- Job: upper of two hinged halves that wedge a pair of KF25 vacuum flanges together.
- Datum: tube axis is z, split plane y = 0, this half on +y, mid-width z = 0.
- Flanges: Ø40, backs at 15°, 9.9 mm across the rims when home, 11.0 mm on a new O-ring; tubes Ø28.
- Hinge pin at x = −28.7, y = 0: Ø4.7 from z = 8 to −5, then Ø3.9 to −8, where this half holds it.
- The other half's knuckles fill z = −3.8 to 0 and 4 to 8, up to y = 4.9.
- Bolt: Ø5, pivoted at x = 31.5, y = −7.8, 40.5 mm long. It swings in from +x and may lean inward by 3° at most when closed.
- Nut: flat base, Ø10.6; needs 5 mm of thread on a new O-ring.
- Loads: nut 1 kN, flanges 2.1 kN, hinge 1.1 kN.
- 0 to 150 °C, wiped with alcohol.
- 50,000 a year.

At 50,000 a year, a groove, a slot and knuckles in one piece point to die casting, in A380. The die parts at mid-width, with 2° of draft. A slide from the split forms groove and slot, so both widen that way.

The groove is 9.8 mm wide at Ø40 with 15° flanks. Its root at radius 22 clears the rims by 2 mm. The flanks bear over the middle 100° and then ease off on tangents; otherwise the half would stand too far open on a new O-ring for the bolt to reach.

A 4 mm cheek and a 3.8 mm finger mesh with the other half's knuckles. The finger blends into its shoulder with R1.5. The hinge hole steps from 4.8 to 4.0 mm in the cheek, to seat the pin's shoulder.

Draft would leave the nut on the slot's edges, so a flat seat 11.5 mm wide is milled at y = 12, open at the tip. The slot ends at x = 28.2 there, which stops the bolt at about 2° of lean.

The model, in build123d:

```python
"""Upper half."""

from functools import cache
from math import radians, sqrt, tan
from build123d import *

LENGTH, WIDTH = 70.1, 16
RING_R, BORE_R = 27.5, 15.8  # with their draft the lips have a bore of 32
DRAFT, EDGE_R = 2, 0.8
HINGE_X, HEEL_X = -28.7, -32.8
TIP_X = HEEL_X + LENGTH
HEEL_Y, HEEL_SLOPE, HEEL_R = 11, 13, 7
LUG_IN, LUG_OUT, LUG_R = 2.1, 13.5, 2.5
PIVOT_X = 31.5
LUG_BLEND, HEEL_BLEND, LIP_R = 2, 4, 3.5
CHEEK_Y, CHEEK_R = -4.9, 7
SHOULDER_Y, SHOULDER_R = 6.3, 1.3
KNUCKLE, KNUCKLE_R, FINGER_FILLET = WIDTH / 4, 4.4, 1.5
KNUCKLE_PLAY = 0.2
PAD_AT, PAD_D, PAD_H = (-25, 8.3), 5.5, 0.15
FLANGE_R, GROOVE_W, FLANK = 20, 9.8, 15
ROOT_R, ROOT_FILLET = 22, 2.3
RUN_OUT, LEAD_IN = 12, 40  # degrees before the split, where the root and the flanks leave on their tangents
LEAD_IN_R = 13  # the eased flanks reach in as far as this
MOUTH_Y = -6  # groove and slots widen as far as here, clear of the metal
SLOT_W, SLOT_END_X = 5.4, 24.5
SLOT_DRAFT, SLOT_R = 1.5, 1.5
FLARE_L, FLARE = 1.2, 30  # the fork's mouth leads the bolt in
SEAT_Y, SEAT_W, SEAT_R = 12, 11.5, 0.5  # the nut's flat seat, milled in the upper lug
SEAT_X = PIVOT_X - 0.6  # room for the nut to settle square on thick flanges
STOP_X, STOP_LEAN = SEAT_X - SLOT_W / 2, 20  # the upper slot's end stops the bolt before a wing meets the ring
RIBS, RIB_R, RIB_PITCH, RIB_DROP, RIB_LIP = 3, 24.1, 1.05, 0.75, 0.25
RIB_FROM, RIB_TO = 35.5, 149.5
PANEL_IN, PANEL_OUT, PANEL_ANGLE = 16.2, 23.6, 62
FRAME_W, FRAME_H, FRAME_ROOT = 1.3, 0.25, 0.45
HOLE_D = 4.8
TAIL_HOLE_D = 4
STEP_DEPTH, DRILL_POINT = 13, 118  # the rivet's shoulder seats on this step of its hole


def slope(angle):
    return tan(radians(angle))


def round_corners(sketch, corners):
    """Rounds the corner nearest to each (x, y, radius)."""
    for x, y, radius in corners:
        fillet(sketch.vertices().sort_by_distance((x, y, 0))[0], radius)


def flank_z(r):
    return GROOVE_W / 2 + (FLANGE_R - r) * slope(FLANK)


def groove():
    """The room for the flange rims. Its flanks ease off toward the split, so that the bolt reaches on a fresh seal and the wedge lets go."""
    top = flank_z(LEAD_IN_R)
    x, y, _ = Vector(ROOT_R, 0).rotate(Axis.Z, RUN_OUT)
    mouth = x + (y - MOUTH_Y) * slope(RUN_OUT)
    with BuildPart() as flank:
        with BuildSketch(Plane.XZ.rotated((0, 0, LEAD_IN))) as section:
            Polygon((LEAD_IN_R, top), (RING_R, flank_z(RING_R)), (RING_R, WIDTH / 2), align=None)
        revolve(axis=Axis.Z, revolution_arc=180 - 2 * LEAD_IN)
        mirror(extrude(section.sketch, RING_R, dir=(slope(LEAD_IN), -1, 0)), Plane.YZ)
    with BuildPart() as room:
        with BuildSketch():
            with BuildLine():
                ThreePointArc((x, y), (0, ROOT_R), (-x, y))
                Polyline((-x, y), (-mouth, MOUTH_Y), (mouth, MOUTH_Y), (x, y))
            make_face()
        extrude(amount=top)
        add(flank.part, mode=Mode.SUBTRACT)
        root = room.faces().filter_by(lambda f: abs(f.normal_at().Z) < 0.01).sort_by(Axis.Y)[1:]
        fillet([e for e in root.edges() if min(v.Z for v in e.vertices()) > ROOT_FILLET], ROOT_FILLET)
        mirror(about=Plane.XY)
    return room.part


def bolt_slot(end_x=SLOT_END_X, lean=SLOT_DRAFT):
    """It widens toward the split, and flares at the lug's tip."""
    wall, past, top_y = SLOT_W / 2, TIP_X + FLARE_L, LUG_OUT + 3
    edge = [(end_x, wall), (TIP_X - FLARE_L, wall), (past, wall + 2 * FLARE_L * slope(FLARE))]
    with BuildPart() as room:
        with BuildSketch(Plane.XZ.offset(-top_y)):
            Polygon(*[(x, -z) for x, z in edge], *edge[::-1], align=None)
        extrude(amount=top_y - MOUTH_Y)
        draft(room.faces().filter_by(Axis.Y, reverse=True).sort_by(Axis.X)[1:], Plane.ZX.offset(SEAT_Y), SLOT_DRAFT)
        draft(room.faces().sort_by(Axis.X)[0], Plane.ZX.offset(SEAT_Y), lean)
        fillet(room.faces().sort_by(Axis.X)[0].edges().sort_by(Axis.Y)[1:-1], SLOT_R)
    return room.part


def nut_seat():
    """It is open toward the tip, where the nut swings in."""
    with BuildPart() as room:
        with BuildSketch(Plane.XZ.offset(-SEAT_Y)):
            SlotCenterPoint((TIP_X, 0), (SEAT_X, 0), SEAT_W)
        extrude(amount=SEAT_Y - LUG_OUT - 1)
        fillet(room.edges().group_by(Axis.Y)[0], SEAT_R)
    return room.part


def hinge_slot():
    with BuildPart() as room:
        with BuildSketch(Plane.XZ.offset(-SHOULDER_Y)), Locations((-BORE_R, 0)):
            RectangleRounded(FLANGE_R, KNUCKLE, SLOT_R, align=Align.MAX)
        extrude(amount=SHOULDER_Y - MOUTH_Y)
        draft(room.faces().sort_by(Axis.Y)[1:-1], Plane.ZX.offset(SHOULDER_Y), SLOT_DRAFT)
        fillet(room.edges().group_by(Axis.Y)[-1], EDGE_R)
    return room.part


def hinge_finger():
    """The inner knuckle, blended into the shoulder."""
    face = KNUCKLE - KNUCKLE_PLAY
    with BuildPart() as finger:
        with BuildSketch():
            add(outline())
            with Locations((-FLANGE_R, HEEL_Y)):
                Rectangle(LENGTH, RING_R, align=Align.MAX, mode=Mode.INTERSECT)
        extrude(amount=face + FINGER_FILLET)
        draft(finger.faces().sort_by(Axis.Z)[1:-1], Plane.XY, DRAFT)
        with BuildSketch(Plane.YZ), Locations((SHOULDER_Y + WIDTH / 2 * slope(DRAFT), face)):
            RectangleRounded(RING_R, WIDTH, FINGER_FILLET, align=(Align.MAX, Align.MIN))
        extrude(amount=-LENGTH, mode=Mode.SUBTRACT)
    return finger.part


def rib_relief():
    """What the rim lacks where it steps down in round ribs."""
    crests = [(RIB_R + i * RIB_PITCH, WIDTH / 2 - i * RIB_DROP) for i in range(RIBS + 1)]
    roots = [(r + RIB_LIP, z - RIB_DROP - RIB_LIP) for r, z in crests]
    stairs = [point for pair in zip(crests, roots) for point in pair]
    with BuildPart() as relief:
        with BuildSketch(Plane.XZ) as section:
            Polygon((RIB_R - 1, WIDTH / 2 + 0.2), *stairs, (RING_R + 1, WIDTH / 2 + 1), align=None)
            round_corners(section, [(*p, 0.5) for p in crests] + [(*p, 0.2) for p in roots[:-1]])
        revolve(axis=Axis.Z, revolution_arc=180)
        for angle, lean in ((RIB_FROM, -70), (RIB_TO, 70)):
            split(bisect_by=Plane(Pos(0, 0, WIDTH / 2 - RIB_DROP) * Rot(0, 0, angle) * Rot(lean, 0, 0)))
    return relief.part


def panel_frame():
    with BuildPart() as frame:
        base = Plane.XY.offset(WIDTH / 2 - FRAME_ROOT)
        with BuildSketch(base) as border:
            Circle(PANEL_OUT)
            Circle(PANEL_IN, mode=Mode.SUBTRACT)
            reach = RING_R * slope(PANEL_ANGLE / 2)
            Polygon((0, 0), (reach, RING_R), (-reach, RING_R), align=None, mode=Mode.INTERSECT)
            offset(amount=-FRAME_W, kind=Kind.INTERSECTION, mode=Mode.SUBTRACT)
            fillet(border.face().outer_wire().vertices(), 0.8)
            fillet(border.face().inner_wires()[0].vertices(), 0.3)
        extrude(amount=FRAME_ROOT + FRAME_H)
        draft(frame.faces().sort_by(Axis.Z)[1:-1], base, 20)
        fillet(frame.edges().group_by(Axis.Z)[-1], 0.3)
    return frame.part


def outline(short=False):
    """At the hinge the long side runs on past the split; the short side ends in a shoulder."""
    neck = sqrt(RING_R**2 - LUG_OUT**2)
    with BuildSketch() as shape:
        Circle(RING_R)
        split(bisect_by=Plane.ZX.offset(HEEL_Y))
        Polygon((0, LUG_IN), (TIP_X, LUG_IN), (TIP_X, LUG_OUT), (0, LUG_OUT), align=None)
        Polygon((HEEL_X, CHEEK_Y), (0, CHEEK_Y), (0, HEEL_Y - HEEL_X * slope(HEEL_SLOPE)), (HEEL_X, HEEL_Y), align=None)
        Circle(BORE_R, mode=Mode.SUBTRACT)
        round_corners(shape, [(TIP_X, LUG_IN, LUG_R), (TIP_X, LUG_OUT, LUG_R), (neck, LUG_OUT, LUG_BLEND), (BORE_R, LUG_IN, LIP_R)])
        round_corners(shape, [(-neck, LUG_OUT, HEEL_BLEND), (HEEL_X, CHEEK_Y, KNUCKLE_R), (HEEL_X, HEEL_Y, HEEL_R), (-BORE_R, CHEEK_Y, CHEEK_R)])
        if short:
            with Locations((0, SHOULDER_Y)):
                Rectangle(LENGTH, RING_R, align=Align.MAX, mode=Mode.SUBTRACT)
            round_corners(shape, [(HEEL_X, SHOULDER_Y, SHOULDER_R), (-BORE_R, SHOULDER_Y, LIP_R)])
    return shape.sketch


def side(short):
    """From the parting plane to one face."""
    with BuildPart() as body:
        extrude(outline(short), WIDTH / 2)
        draft(body.faces().sort_by(Axis.Z)[1:-1], Plane.XY, DRAFT)
        fillet(body.edges().group_by(Axis.Z)[-1], EDGE_R)
        add(rib_relief(), mode=Mode.SUBTRACT)
        add(panel_frame())
    return body.part


@cache
def half_body():
    """Both halves but for their forks: turned over, its cheek and finger mesh with those of its twin."""
    with BuildPart() as half:
        add(hinge_finger())
        add(side(short=True))
        add(side(short=False).mirror(Plane.XY))
        add([groove(), hinge_slot()], mode=Mode.SUBTRACT)
        with Locations((*PAD_AT, -(WIDTH + PAD_H) / 2)):
            Cone(PAD_D / 2 - PAD_H, PAD_D / 2, PAD_H)  # ejector pad
    return half.part


def step(d):
    """How far the drill's cone falls from the hole's wall to the diameter d."""
    return (HOLE_D - d) / 2 / slope(DRILL_POINT / 2)


def stepped_hole():
    """From the front face at z = 0; the rivet's tail is set in its narrow end."""
    wide, narrow = HOLE_D / 2, TAIL_HOLE_D / 2
    with BuildPart() as hole:
        with BuildSketch(Plane.XZ):
            Polygon((0, 0), (0, -WIDTH), (narrow, -WIDTH), (narrow, -STEP_DEPTH - step(TAIL_HOLE_D)), (wide, -STEP_DEPTH), (wide, 0), align=None)
        revolve(axis=Axis.Z)
    return hole.part


with BuildPart() as half:
    add(half_body())
    add([bolt_slot(STOP_X, STOP_LEAN), nut_seat(), Pos(HINGE_X, 0, WIDTH / 2) * stepped_hole()], mode=Mode.SUBTRACT)

result = half.part
```
